This link joins a welding robot's roll drive to its wrist. A 20 mm torch cable follows the roll axis and must be reachable from the right.

Datum: x along the roll axis from the elbow axis, y left, z up.
- Roll spindle: shoulder x 127, 1 mm clear of the link; 96 mm spigot that seats at x 134, eight M5 on a 76 mm circle, 4 mm dowel on the same circle at 22.5° from y toward z, 64 mm bore
- Bend reducer: axis x 650, z 0, face y 75, body 64 mm, eight M3 on 72 mm
- Belt motor's plate: y 91, centre x 302.7, z 51, M4 at x 260.7 and 333.7
- Side cover: y 116, M4 at x,z (268,24) (268,78) (320,18) (400,101) (560,65) (603,−26) (624,46)
- Lead tray: M5 at (490,78) (538,64) (589,50)
- Hood: y 40, M5 at (178,69) (243,69)
- Harness clips and earth lugs: M5 at y 40, (226,51) (254,37), and at y 96, (360,88) (419,93) (460,88)
- Wrist swings ±135°
- Peak bending 412 N m, roll 80 N m
- Spatter; low mass; 1,000 a year

The cable decides the form. A closed tube would hide it, so the link starts as a round root and becomes a hollow beam on the left. A way of 45 mm radius stays open round the roll axis as far as x 380, and the tip is cut back for the wrist's swing.

Such a shape, with a belt running inside it, suits a sand casting in A356: cores form the hollow, most walls are 6 mm, and the outside has 1.5° of draft. Walls at the seats and on the cut-away right side are 10 to 13 mm. The root is a solid ring 32 mm thick as far as x 160, its lower right quarter as far as x 195, and needs a riser or chills against shrinkage over that whole length. Only seats, slots and openings are milled.

At the root a 12 mm web inside the mouth takes the eight M5 screws. At 412 N m the most loaded one sees 4 × 412 / (8 × 0.076) = 2.7 kN, well below the 10 kN or so that a class 12.9 screw clamps with. Hardened washers 10 mm across must go under the heads: bare ones would press the cast aluminium with 300 MPa and sink in, and washers bring that to 180 MPa. Bosses for the cover and tray screws rise through the hollow.

CAD program (CadQuery, mm):

```python
"""Forearm. J4 is the roll axis, and J5 the wrist's bend axis."""

import math
import cadquery as cq

FORE = 650  # along J4 to the wrist centre
DRAFT = 1.5
SLOPE = math.tan(math.radians(DRAFT))
STOCK = 3  # left on faces that are machined
ZERO_PIN = 6  # a gauge pin lies in a slot of both links when their axis stands at zero
SLOT_PLAY, SLOT_RUN = 0.02, 1  # room of a clocking dowel across its slot, and each way along it
PORT_D = 8
PORT_PITCH = 1
PITCH = {3: 0.5, 4: 0.7, 5: 0.8, 6: 1, 8: 1.25, 10: 1.5, 12: 1.75, 14: 2}  # ISO 261
CLEAR = {3: 3.4, 4: 4.5, 5: 5.5, 6: 6.6, 8: 9, 10: 11, 12: 13.5, 14: 15.5, 16: 18}  # ISO 273 medium, but for M16, which has 17.5 there
SPINDLE_BORE = 64
SPINDLE_SPIGOT = 96
ROOT_X, MOUTH_R, FORE_WALL = 128, 45, 6
ROOT_WEB = (134, 146)  # flange inside the mouth, for the J4 screws
HOOD_X, HOOD_Y, HOOD_Z = (151, 342), (-76, 40), (1, 80)
SCOOP_X, SCOOP_Y = 195, -15
TIP_R = 49
TIP_Y = 75
SIDE_Y = 116
J5_MOTOR_Y, J5_MOTOR_Z, J5_TEETH, J5_BELT = 91, 51, (40, 40), 274
LOOP_TILT = 15.5
FORE_ROWS = [(122, -77, 77, -77, 77, 2), (160, -78, 78, -79, 79, 2.05), (205, -78, 81, (-74, -80), (74, 102), 2.3),
             (255, -78, 89, (-66, -56), (66, 124), 2.9), (305, -78, 100, (-62, -16), (62, 130), 3.4), (355, -69, 109, (-24, 22), (70, 124), 3.7),
             (405, -42, 113, (20, 42), (94, 116), 4), (455, -14, 110, (43, 47), (108, 112), 4.2), (505, -13, 99, 47, 112, 4.4),
             (555, -25, 83, 48, 112, 4.4), (605, -40, 66, 52, 112, 4.4), (645, -49, 52, 56, 112, 4.4)]  # x, bottom, top, right, left, fullness
SIDE_OUTLINE = [(FORE, 0, 44), (410, -130, 238), (276, 51, 35), (440, -348, -345)]
X, Y, Z = cq.Vector(1, 0, 0), cq.Vector(0, 1, 0), cq.Vector(0, 0, 1)

WAVE_LARGE_OUT_PCD, WAVE_LARGE_OUT_SCREWS = 76, 8
WAVE_SMALL_BODY, WAVE_SMALL_PCD, WAVE_SMALL_SCREWS = 64, 72, 8
BELT_PITCH = 3


def facing(at, out):
    """The plane through a point that looks along out."""
    return cq.Plane(cq.Vector(at), Y if abs(out.x) > 0.9 else X, out)


def polar(r, angle, z=0):
    return cq.Vector(r * math.cos(math.radians(angle)), r * math.sin(math.radians(angle)), z)


def ring(at, out, pcd, count, start=0):
    return [facing(at, out).toWorldCoords(polar(pcd / 2, start + 360 * k / count)) for k in range(count)]


def corners(u0, u1, v0, v1, r):
    return [(u1 - r, v0 + r, r), (u1 - r, v1 - r, r), (u0 + r, v1 - r, r), (u0 + r, v0 + r, r)]


def outline(circles, out=Z, level=0, inset=0):
    """The wire of a band drawn anticlockwise round circles (u, v, r); a negative r is a hollow. u and v are the two axes beside out."""
    def lay(p):
        return cq.Vector(*((level, p.x, p.y) if out.x else (p.x, level, p.y) if out.y else (p.x, p.y, level)))

    wheels = [(cq.Vector(u, v, 0), r - inset) for u, v, r in circles]
    pairs = list(zip(wheels, wheels[1:] + wheels[:1]))
    normals = [math.degrees(math.atan2((b - a).y, (b - a).x) - math.acos((r - s) / (b - a).Length)) for (a, r), (b, s) in pairs]
    edges = []
    for k, ((a, r), (b, s)) in enumerate(pairs):
        come, go = normals[k - 1], normals[k]
        turn = (go - come) % 360 if r > 0 else -((come - go) % 360)
        edges.append(cq.Edge.makeThreePointArc(*(lay(a + polar(r, t)) for t in (come, come + turn / 2, go))))
        edges.append(cq.Edge.makeLine(lay(a + polar(r, go)), lay(b + polar(s, go))))
    return cq.Wire.assembleEdges(edges)


def boss(circles, out, level, height, edge=0, inset=0, draft=DRAFT):
    """A drafted block on an outline, its far edge rounded."""
    far = level + height * sum(out.toTuple())
    lean = height * math.tan(math.radians(draft))
    block = cq.Solid.makeLoft([outline(circles, out, level, inset), outline(circles, out, far, inset + lean)], True)
    if edge:
        block = cq.Workplane(obj=block).faces(cq.selectors.DirectionMinMaxSelector(out)).edges().fillet(edge).val()
    return block


def turned(profile, at=(0, 0, 0), out=Z):
    """A solid of revolution from corners (r, height) or (r, height, fillet)."""
    plane = facing(at, out)
    solid = (
        cq.Workplane(cq.Plane(plane.origin, plane.xDir, -plane.yDir))
        .polyline([p[:2] for p in profile])
        .close()
        .revolve(360, (0, 0, 0), (0, 1, 0))
    )
    for _, height, radius in (p for p in profile if len(p) > 2):
        centre = plane.toWorldCoords((0, 0, height)).toTuple()
        solid = solid.edges(cq.selectors.NearestToPointSelector(centre)).fillet(radius)
    return solid.val()


def running(steps):
    """The distance from the start to each mark."""
    marks = [0]
    for step in steps:
        marks.append(marks[-1] + step)
    return marks


def passed(marks, distance):
    """How many marks lie no farther than a distance."""
    return sum(mark <= distance for mark in marks)


def section(row):
    """A rounded section, in two halves that lean in from the widest line by the draft."""
    s, low, high, right0, right1, left0, left1, n, mid0, mid1 = row
    edges = []
    for side0, side1 in ((left0, left1), (right0, right1)):
        fine = []
        for k in range(401):
            c, rise = math.cos(k * math.pi / 400), math.sin(k * math.pi / 400) ** (2 / n) if 0 < k < 400 else 0
            t = (1 + math.copysign(abs(c) ** (2 / n), c)) / 2
            mid = mid0 + (mid1 - mid0) * t
            out = (side0 + (side1 - side0) * t - mid) * rise
            fine.append(cq.Vector(s, mid + out, (low + high) / 2 + (t - 0.5) * (high - low - 2 * SLOPE * abs(out))))
        run = running((b - a).Length for a, b in zip(fine, fine[1:]))
        marks = [(passed(run, run[-1] * k / 16) - 1, run[-1] * k / 16) for k in range(1, 16)]
        points = [fine[0], *(fine[i] + (fine[i + 1] - fine[i]) * ((d - run[i]) / (run[i + 1] - run[i])) for i, d in marks), fine[-1]]
        ends = [(b - a).normalized() * (run[-1] / 16) for a, b in (fine[:2], fine[-2:])]
        edges.append(cq.Edge.makeSpline(points, tangents=ends, parameters=list(range(17)), scale=False))
    return cq.Wire.assembleEdges(edges)


def even(rows, count):
    """Rows at even steps, on curves that pass through the given ones and never overshoot them."""
    steps = [math.hypot(b[0] - a[0], max(abs(v - u) for u, v in zip(a[1:3], b[1:3]))) for a, b in zip(rows, rows[1:])]
    rates = [[(v - u) / h for u, v in zip(a, b)] for a, b, h in zip(rows, rows[1:], steps)]
    slopes = [rates[0], *([2 * p * q / (p + q) if p * q > 0 else 0 for p, q in zip(a, b)] for a, b in zip(rates, rates[1:])), rates[-1]]
    marks = running(steps)
    for i in range(count):
        s = i * marks[-1] / (count - 1)
        k = min(passed(marks, s), len(steps)) - 1
        t, h = (s - marks[k]) / steps[k], steps[k]
        yield [(1 + 2 * t) * (1 - t) ** 2 * a + t * (1 - t) ** 2 * h * p + t * t * (3 - 2 * t) * b + t * t * (t - 1) * h * q
               for a, b, p, q in zip(rows[k], rows[k + 1], slopes[k], slopes[k + 1])]


def stations(rows, count, wall=0):
    """Even rows from rows (place, low, high, right, left, fullness), each ending in the y of its lowest and highest line; a side may be a pair, at low and at high."""
    full = []
    for s, low, high, right, left, n in rows:
        right, left = (side if isinstance(side, tuple) else (side, side) for side in (right, left))
        mids = [(a + b) / 2 for a, b in zip(right, left)]
        full.append((s, low + wall, high - wall, *(y + wall for y in right), *(y - wall for y in left), n, *mids))
    return list(even(full, count))


def body(rows, wall=0, count=20):
    """A smooth solid through rows, with draft to both sides of its lowest and highest lines."""
    return cq.Solid.makeLoft([section(row) for row in stations(rows, count, wall)])


class Bore:
    """A round seat, recess or spot face: at is the middle of its floor, and it opens along out."""

    def __init__(self, name, at, out, d, depth, lead=0):
        self.name, self.at, self.out, self.d, self.depth = name, at, out, d, depth
        self.lead = lead  # lead-in chamfer of a seat that fits

    def cutters(self):
        r = self.d / 2
        mouth = [(r, self.depth - self.lead), (r + self.lead, self.depth)] if self.lead else [(r, self.depth)]
        return [turned([(0, 0), (r, 0), *mouth, (0, self.depth)], self.at, self.out)]


class Flat:
    """A milled face or pocket: all that stands above level inside the outline."""

    def __init__(self, name, circles, out, level, depth=3 * STOCK):
        self.name, self.circles, self.out, self.level, self.depth = name, circles, out, level, depth

    def cutters(self):
        return [cq.Solid.extrudeLinear(outline(self.circles, self.out, self.level), [], self.out * self.depth)]


class Holes:
    """Drilled holes from their mouths; thread is the tapped depth of a metric thread d."""

    def __init__(self, name, spots, out, d, depth, thread=0, fine=0):
        self.name, self.spots, self.out, self.d, self.depth, self.thread = name, spots, out, d, depth, thread
        self.fine = fine  # pitch, if not the coarse one

    @property
    def pitch(self):
        return self.fine or PITCH[self.d]

    @property
    def drill(self):
        return round(self.d - self.pitch + 0.01, 1) if self.thread else self.d

    def cutters(self):
        r, core = self.d / 2, self.drill / 2
        foot = [(r, -self.thread), (core, -self.thread), (core, -self.depth)] if 0 < self.thread < self.depth else [(r, -self.depth)]
        return [turned([(0, 1), (r, 1), *foot, (0, -self.depth)], p, self.out) for p in self.spots]


def tapped(name, spots, out, d, thread):
    return Holes(name, spots, out, d, thread + math.ceil(3 * PITCH[d]), thread)


def ports(name, spots, out, depth):
    return Holes(name, spots, out, PORT_D, depth, depth, fine=PORT_PITCH)


def beside(point, out):
    """The two coordinates of a point on the axes beside out."""
    return [v for v, along in zip(point.toTuple(), out.toTuple()) if not along]


def zero_slot(at, out, toward, r, depth=8):
    """A slot for the gauge pin in the rim of a joint's face, whose middle is at."""
    at = cq.Vector(at)
    ends = [beside(at + toward * run, out) for run in (r, r + 10)]
    return Flat("zero slot", [(*end, ZERO_PIN / 2) for end in ends], out, (at.dot(out) - depth) * sum(out.toTuple()), depth + 1)


def dowel_slot(at, out, pivot, d, depth, run=SLOT_RUN, name="dowel slot"):
    """A dowel's slot, which points at the pilot or first dowel that centres the piece."""
    at = cq.Vector(at)
    half = (at - cq.Vector(pivot)).normalized() * run
    ends = [beside(at + half * side, out) for side in (-1, 1)]
    return Flat(name, [(*end, (d + SLOT_PLAY) / 2) for end in ends], out, (at.dot(out) - depth) * sum(out.toTuple()), depth)


ZERO_R = {4: 79, 5: 46.5}  # where the gauge pin lies on each axis


def machine(solid, features):
    for feature in features:
        if not isinstance(feature, Holes):
            for tool in feature.cutters():
                solid = solid.cut(tool)
    drills = [tool for feature in features if isinstance(feature, Holes) for tool in feature.cutters()]
    return cq.Workplane(obj=solid.val().cut(*drills).clean())


def belt_centres(teeth, belt):
    free, step = (belt - sum(teeth) / 2) * BELT_PITCH, (teeth[0] - teeth[1]) * BELT_PITCH / math.pi
    return (free + math.sqrt(free ** 2 - 2 * step ** 2)) / 4


J5_CENTRES = belt_centres(J5_TEETH, J5_BELT)
J5_MOTOR = cq.Vector(FORE - math.sqrt(J5_CENTRES ** 2 - J5_MOTOR_Z ** 2), J5_MOTOR_Y, J5_MOTOR_Z)
J5_SLOTS = [(31, 0), (-42, 0)]
J5_PLATE = [J5_MOTOR + X * x for x, _ in J5_SLOTS]
J5_CASE = ring((FORE, TIP_Y, 0), Y, WAVE_SMALL_PCD, WAVE_SMALL_SCREWS)
ROOT_SPOTS = ring((ROOT_WEB[0], 0, 0), X, WAVE_LARGE_OUT_PCD, WAVE_LARGE_OUT_SCREWS)
J4_DOWEL_ANGLE = 180 / WAVE_LARGE_OUT_SCREWS
ROOT_SCREW_FACE = Bore("screw face", (ROOT_WEB[1], 0, 0), X, 2 * MOUTH_R - 2, 6)
ROOT_PAD_Y, CHEEK_SPOT = -81, (564, TIP_Y + 2, 21)
SIDE_SPOTS = [(x, SIDE_Y, z) for x, z in ((268, 24), (268, 78), (400, 101), (320, 18), (560, 65), (603, -26), (624, 46))]
HOOD_SPOTS = [(x, HOOD_Y[1], z) for x, z in ((178, 69), (243, 69))]
HOOD_CLIP = (226, HOOD_Y[1], 51)
BEAM_PAD_Y = 96
BEAM_CLIPS = [(x, BEAM_PAD_Y, 88) for x in (360, 460)]
HOOD_EARTH, BEAM_EARTH = (254, HOOD_Y[1], 37), (419, BEAM_PAD_Y, 93)
BEAM_PADS = [*BEAM_CLIPS, BEAM_EARTH]
LOOP_AT = cq.Location((FORE, 0, 0), (0, 1, 0), LOOP_TILT)
TRAY_SPOTS = [(LOOP_AT * cq.Location((x, SIDE_Y, 32))).toTuple()[0] for x in (-125, -72, -175)]
FORE_CUTS = [
    Bore("root face", (ROOT_X, 0, 0), -X, 190, 9),
    Bore("spindle register", (ROOT_WEB[0], 0, 0), -X, SPINDLE_SPIGOT, ROOT_WEB[0] - ROOT_X, 0.8),
    Bore("cable way", (ROOT_WEB[1] + STOCK + 1, 0, 0), -X, SPINDLE_BORE, ROOT_WEB[1] - ROOT_WEB[0] + STOCK + 1),
    ROOT_SCREW_FACE,
    zero_slot((ROOT_X, 0, 0), -X, -Y, ZERO_R[4]),
    Holes("J4 output screws", ROOT_SPOTS, -X, CLEAR[5], ROOT_WEB[1] - ROOT_WEB[0] + 1),
    dowel_slot(ring((ROOT_WEB[0], 0, 0), X, WAVE_LARGE_OUT_PCD, 1, J4_DOWEL_ANGLE)[0], -X, (ROOT_WEB[0], 0, 0), 4, 7),
    Flat("cover seat", corners(220, 720, -70, 135, 11), Y, SIDE_Y),
    Flat("motor plate seat", [(J5_MOTOR.x + x, J5_MOTOR_Z, 23.5) for x in (20, -29)], Y, J5_MOTOR_Y, SIDE_Y - J5_MOTOR_Y),
    Flat("motor window", corners(J5_MOTOR.x - 35, J5_MOTOR.x + 24, J5_MOTOR_Z - 22, J5_MOTOR_Z + 22, 10.5), Y, HOOD_Y[1] - 4, SIDE_Y - HOOD_Y[1] + 4),
    tapped("motor plate screws", J5_PLATE, Y, 4, 10),
    tapped("cover screws", SIDE_SPOTS, Y, 4, 10),
    *[Bore("pad", p, Y, 18, SIDE_Y - BEAM_PAD_Y) for p in BEAM_PADS],
    tapped("clip and earth screws", BEAM_PADS, Y, 5, 10),
    tapped("tray screws", TRAY_SPOTS, Y, 5, 12),
    Flat("hood seat", corners(HOOD_X[0] - 0.5, 420, 0.5, 130, 11), -Y, HOOD_Y[1], 4),
    Bore("J5 reducer face", (FORE, TIP_Y, 0), -Y, 112, 9),
    Bore("J5 reducer seat", (FORE, TIP_Y + 23, 0), -Y, WAVE_SMALL_BODY, 23, 0.5),
    tapped("J5 reducer screws", J5_CASE, -Y, 3, 8),
    zero_slot((FORE, TIP_Y, 0), -Y, X, ZERO_R[5]),
    tapped("hood screws", HOOD_SPOTS, -Y, 5, 12),
    tapped("clip and earth screws", [HOOD_CLIP, HOOD_EARTH], -Y, 5, 10),
    tapped("pad holes", [(140, ROOT_PAD_Y, z) for z in (-9, 15)], -Y, 5, 8),
    ports("belt gauge port", [CHEEK_SPOT], -Y, 12),
    tapped("user hole", [(141, 0, -77.3)], -Z, 8, 12),
    tapped("user holes", [(x, 87, z) for x, z in ((612, 63.5), (642, 53))], Z, 5, 5),
]


def forearm_body():
    tip = [(FORE + TIP_R * math.cos(math.radians(a)), -TIP_R * math.sin(math.radians(a)), TIP_R * math.sin(math.radians(a)), 56, 112, 4.4) for a in (70, 55, 40, 25, 12)]
    return (
        cq.Workplane(obj=body(FORE_ROWS + tip, count=44))
        .union(boss(SIDE_OUTLINE, Y, 80, SIDE_Y + STOCK - 80, inset=-1))
        .union(boss(corners(*HOOD_X, 20, HOOD_Z[1], 14), Y, HOOD_Y[1] - 6, 26, 10))  # wall behind the hood
    )


def forearm_reliefs(wall=0):
    """The open way of the torch cable, the hood's step, and the wrist's swing."""
    swing = [(560, -120, 10), (760, -120, 10), (760, 160, 10), (444, 160, 10), (520, 28, -30)]
    web = [(MOUTH_R, ROOT_WEB[0] - 2), (SPINDLE_BORE / 2 - 2, ROOT_WEB[0] - 2), (SPINDLE_BORE / 2 - 2, ROOT_WEB[1] + 2), (MOUTH_R, ROOT_WEB[1] + 2)]
    return [turned([(0, 95), (MOUTH_R + wall, 95), *([] if wall else web), (MOUTH_R + wall, 380), (MOUTH_R - 6 + wall, 470), (0, 470)], out=X),
            boss(corners(HOOD_X[0] - 1, 520, -wall, 160, 11), -Y, HOOD_Y[1] - 2 + 2 * wall, 160, draft=-1.2),
            boss(corners(SCOOP_X - 10 * wall, 520, -140, 40, 11), -Y, SCOOP_Y + 2 * wall, 120, draft=-DRAFT),
            boss(swing, Y, 40, TIP_Y + 2 - 40 + wall, inset=-22 - wall, draft=30)]


def forearm_skin():
    skin = forearm_body()
    for relief in forearm_reliefs():
        skin = skin.cut(relief)
    return (
        skin
        .union(turned([(0, TIP_Y - 2), (42, TIP_Y - 2), (42.5, TIP_Y + 8), (0, TIP_Y + 8)], (FORE, 0, 0), Y))
        .union(boss(corners(ROOT_X - 2, HOOD_X[0] - 4, -18, 24, 4), -Y, -66, -66 - ROOT_PAD_Y))  # pad of the zero slot
    )


def forearm_room():
    room = cq.Workplane(obj=body(FORE_ROWS[1:10], wall=FORE_WALL))
    for relief in forearm_reliefs(FORE_WALL):
        room = room.cut(relief)
    room = room.union(boss(SIDE_OUTLINE, Y, TIP_Y + 13, 55, inset=5.5))
    for x, _, z in SIDE_SPOTS + TRAY_SPOTS:
        room = room.cut(turned([(0, 40), (7, 40), (7, SIDE_Y + STOCK), (8, 150), (0, 150)], (x, 0, z), Y))
    for p in [*HOOD_SPOTS, HOOD_CLIP, HOOD_EARTH]:
        room = room.cut(turned([(0, 0), (10, 0), (8, 18, 3), (0, 18)], p, Y))
    for x, y, z in BEAM_PADS:
        room = room.cut(boss([(x, z, 8), (x, z + 16, 8)], Y, 40, y + 2 - 40))
    for p in J5_PLATE:
        room = room.cut(turned([(0, -55), (11, -55), (9, 2), (0, 2)], p, Y))
    return room


forearm = forearm_skin().cut(forearm_room())

result = machine(forearm, FORE_CUTS)
```
